Behind the 40 mm fan of a plug-in module, this piece clamps the fan, stops outlet air running back, and keys the module in its bay; 100,000 are needed yearly. Sizes are in mm from the centre of the fan's outlet face, seen from the inlet. The fan has a 37.6 duct and 3.5 holes on a 32 square. M3 screws use the upper left and lower right holes. A 2.0 light pipe leaves the lower left one, 0.4 below its centre, with a key 4 x 5 x 1.2 against the fan. Steel walls stand 21.6 left and 25.4 right, their lower edges 20.8 down on the bay's floor; the bay's roof is 21.25 up. Their windows run from 0.3 ahead to 3.3 behind: 8.2 high at 13.1 down on both, and 4.2 high at 10.7 up on the right. A keying hole for a 2.8 x 6.6 pin lies 7 behind, 23.7 right and 15.7 up. V-0 is required.

Steady screw load and a slender pin call for a stiff plastic, so it is moulded in V-0 PBT with 30% glass. The frame is 46.6 mm wide, which leaves 0.2 mm to each wall and closes the wide gap to the right of the fan. An apron reaches 0.7 mm below the fan and closes the gap there. Above the fan the top edge and its hood rise by 0.7 mm, to 20.7 mm up: level with the fan's edge, they would leave a slot 1.25 mm high under the bay's roof, and outlet air would run back through it. The 0.55 mm that remains lets the module slide in.

Three ramped lugs snap into the walls' windows and hold the unit until the screws are driven. A 3.4 mm peg locates the fan's free upper right hole. A fork straddles the light pipe, and a pocket traps its key against the fan.

The pin reaches 15.6 mm behind the fan and tapers to 2.3 x 1.6 mm, so it finds its hole before it fits closely. The frame is 4.5 mm deep but cored to a 1.8 mm web. Everything draws along the air's way, so the mould needs no slides.

The model, in CadQuery:

```python
"""Retainer. The origin is the middle of the fan's outlet face."""

import math

import cadquery as cq

T = 0.8
WIDTH = 48.6
HEIGHT = 41.6
MID = HEIGHT / 2
WINDOW_X, WINDOW_Z, WINDOW_W, WINDOW_H = -39.5, 7.7, 3.6, 8.2
UPPER_WINDOW_Z = 31.5
UPPER_WINDOW_H = 4.2
FAN = 40
FAN_L = 28
FAN_PITCH = 32
FAN_FRONT, FAN_Y = -10, 22.4
FAN_REAR = FAN_FRONT - FAN_L
DUCT_R = 18.8
FAN_SCREW_HOLE = 3.4
DRAFT, FINE_DRAFT, INNER_R = 1, 0.6, 0.45
RETAINER_T, RETAINER_WEB, RETAINER_RIM, RETAINER_GAP = 4.5, 1.8, 1.4, 0.2
APRON = 0.7  # it closes the way back under the fan
CREST = 0.7  # it narrows the way back over the fan, and leaves 0.55 under the bay's roof
HOOD_Y, HOOD_L, HOOD_T, HOOD_R = 9.8, 6.4, 2.6, 2.2
SEAT_W, SEAT_DEPTH = 6.4, 1  # seats for the fan screws' heads
CHEEK_Y, CHEEK_T, CHEEK_L, CHEEK_STEP = 45.9, 1.4, 1.4, 2
PIN_W, PIN_L, PIN_H, PIN_TOP, PIN_NOSE, PIN_TIP = 2.8, 15.6, 6.6, 39.8, 5.5, 1.6
LUG_OUT, LUG_PLAY, LUG_END_PLAY, LUG_RAMP = 0.8, 0.2, 0.5, 1.2  # the walls spring aside for the lugs as the unit goes in
FAN_PEG_D, FAN_PEG_L = 3.4, 2.5
PIPE_D = 2
PIPE_Y = FAN_Y - FAN_PITCH / 2
PIPE_Z = 4.4
PIPE_KEY_W = 4
PIPE_KEY_T = 1.2
PIPE_PLAY = 0.4
EAR_YS = (FAN_Y - FAN_PITCH / 2, FAN_Y + FAN_PITCH / 2)
FAN_SCREWS = [(EAR_YS[0], MID + FAN_PITCH / 2), (EAR_YS[1], MID - FAN_PITCH / 2)]
RIGHT_WINDOWS = [(WINDOW_Z, WINDOW_H), (UPPER_WINDOW_Z, UPPER_WINDOW_H)]


def drafted(sketch, x, length, draft):
    """A sketch on the YZ plane at x, extruded along X and narrowed by the draft angle."""
    plane = cq.Workplane("YZ", origin=(x, 0, 0))
    growth = -abs(length) * math.tan(math.radians(draft))
    solids = []
    for face in sketch:
        start = face.outerWire()
        end = start.offset2D(growth, "intersection")[0].translate(cq.Vector(0, 0, length))
        solids.append(cq.Solid.makeLoft([start, end]).moved(plane.plane.location))
    return plane.newObject([cq.Compound.makeCompound(solids)])


left, right, top, foot = T + RETAINER_GAP - FAN_Y, WIDTH - T - RETAINER_GAP - FAN_Y, FAN / 2 + CREST, -FAN / 2 - APRON
cheek = CHEEK_Y - FAN_Y
pipe, screws = (PIPE_Y - FAN_Y, PIPE_Z - MID), [(y - FAN_Y, z - MID) for y, z in FAN_SCREWS]
step = cheek + CHEEK_T / 2 + 0.1
plate = (
    cq.Sketch()
    .push([((left + right) / 2, (foot + top) / 2)])
    .rect(right - left, top - foot)
    .push([(right, top)])
    .rect(2 * (right - step), 2 * CHEEK_STEP, mode="s")
    .reset()
    .vertices("<X or <Y")
    .fillet(0.5)
)
mouth = (
    cq.Sketch()
    .circle(DUCT_R)
    .push([(0, top)])
    .rect(2 * DUCT_R, 2 * HOOD_T, mode="s")
    .reset()
    .clean()
)
retainer = cq.Workplane("XY")
for depth in (RETAINER_WEB, RETAINER_WEB - RETAINER_T):
    retainer = retainer.union(drafted(plate, -RETAINER_WEB, depth, FINE_DRAFT))
    retainer = retainer.cut(drafted(mouth, -RETAINER_WEB, depth, -DRAFT))

# The pockets don't rise with the crest: that would open a sliver beside the upper left seat
pockets = (
    cq.Sketch()
    .push([((left + right) / 2, (foot + RETAINER_RIM + FAN / 2 - HOOD_T) / 2)])
    .rect(right - left - 2 * RETAINER_RIM, FAN / 2 - foot - RETAINER_RIM - HOOD_T)
    .reset()
    .circle(DUCT_R + RETAINER_RIM, mode="s")
    .push([pipe, *screws])
    .rect(SEAT_W + 2 * HOOD_T, SEAT_W + 2 * RETAINER_RIM, mode="s")
    .reset()
    .clean()
    .vertices()
    .fillet(0.6)
)
retainer = retainer.cut(
    drafted(pockets, -RETAINER_WEB, RETAINER_WEB - RETAINER_T, -DRAFT).faces(">X").edges().fillet(INNER_R)
)

# Rounded hood that leads into the bay
hood = (
    cq.Workplane("XZ", origin=(0, right, 0))
    .polyline([(-RETAINER_WEB, top), (-HOOD_L, top - 0.05), (-HOOD_L, top - HOOD_T + 0.15), (-RETAINER_WEB, top - HOOD_T)])
    .close()
    .extrude(right + FAN_Y - HOOD_Y)
    .edges("<X")
    .edges(">Z")
    .fillet(HOOD_R)
)
retainer = retainer.union(hood)

# The screws' seats, open to the edge, and their holes
seats = cq.Sketch().push([(y, FAN / 2 * z / abs(z)) for y, z in screws]).slot(FAN - FAN_PITCH, SEAT_W, 90)
retainer = retainer.cut(drafted(seats, -RETAINER_T, SEAT_DEPTH, DRAFT))
retainer = retainer.cut(cq.Workplane("YZ").pushPoints(screws).circle(FAN_SCREW_HOLE / 2).extrude(-RETAINER_T))

# Guide pin, at one corner only: it keys the module
sections = [
    cq.Workplane("YZ", origin=(-back, 0, 0))
    .center(right - PIN_W / 2 - 0.1, PIN_TOP - MID - drop - h / 2)
    .rect(w, h)
    .val()
    for back, w, h, drop in (
        (RETAINER_WEB, PIN_W, PIN_H, 0),
        (PIN_L - PIN_NOSE, PIN_W - 0.2, PIN_H - 0.2, 0.1),
        (PIN_L, PIN_W - 0.5, PIN_TIP, 0.3),
    )
]
retainer = retainer.union(cq.Workplane(obj=cq.Solid.makeLoft(sections, True)))
cheek_face = cq.Sketch().push([(cheek, 0)]).rect(CHEEK_T, FAN - 0.1)
retainer = retainer.union(drafted(cheek_face, 0, CHEEK_L, DRAFT))

# Lugs for the walls' windows: ramped in front and below, square behind and on top
rear = WINDOW_X - WINDOW_W / 2 + LUG_END_PLAY - FAN_REAR
for y, way, z, h in [(left, -1, WINDOW_Z, WINDOW_H)] + [(right, 1, *window) for window in RIGHT_WINDOWS]:
    sections = []
    for out, front, ramp in ((-0.1, 0, 0), (RETAINER_GAP + LUG_OUT, -RETAINER_WEB, LUG_RAMP)):
        lug_h = h - 2 * LUG_PLAY - ramp
        sections.append(
            cq.Workplane("XZ", origin=(0, y + way * out, 0))
            .center((rear + front) / 2, z + h / 2 - LUG_PLAY - MID - lug_h / 2)
            .rect(front - rear, lug_h)
            .val()
        )
    retainer = retainer.union(cq.Workplane(obj=cq.Solid.makeLoft(sections)))

# A peg in the fan's third hole; the light pipe takes the fourth
peg = cq.Solid.makeCone(
    FAN_PEG_D / 2,
    FAN_PEG_D / 2 - FAN_PEG_L * math.tan(math.radians(3)),
    FAN_PEG_L,
    cq.Vector(0, FAN_PITCH / 2, FAN_PITCH / 2),
    cq.Vector(1, 0, 0),
)
retainer = retainer.union(cq.Workplane(obj=peg))

# A fork that straddles the light pipe, and a pocket that traps its key against the fan
for w, depth in ((PIPE_D, RETAINER_T), (PIPE_KEY_W, PIPE_KEY_T + PIPE_PLAY / 2)):
    slot = (
        cq.Sketch()
        .push([(pipe[0], pipe[1] + (w + PIPE_PLAY) / 2 - FAN / 8)])
        .rect(w + PIPE_PLAY, FAN / 4)
        .reset()
        .vertices()
        .fillet(INNER_R)
    )
    retainer = retainer.cut(drafted(slot, 0, -depth, FINE_DRAFT))

result = retainer
```
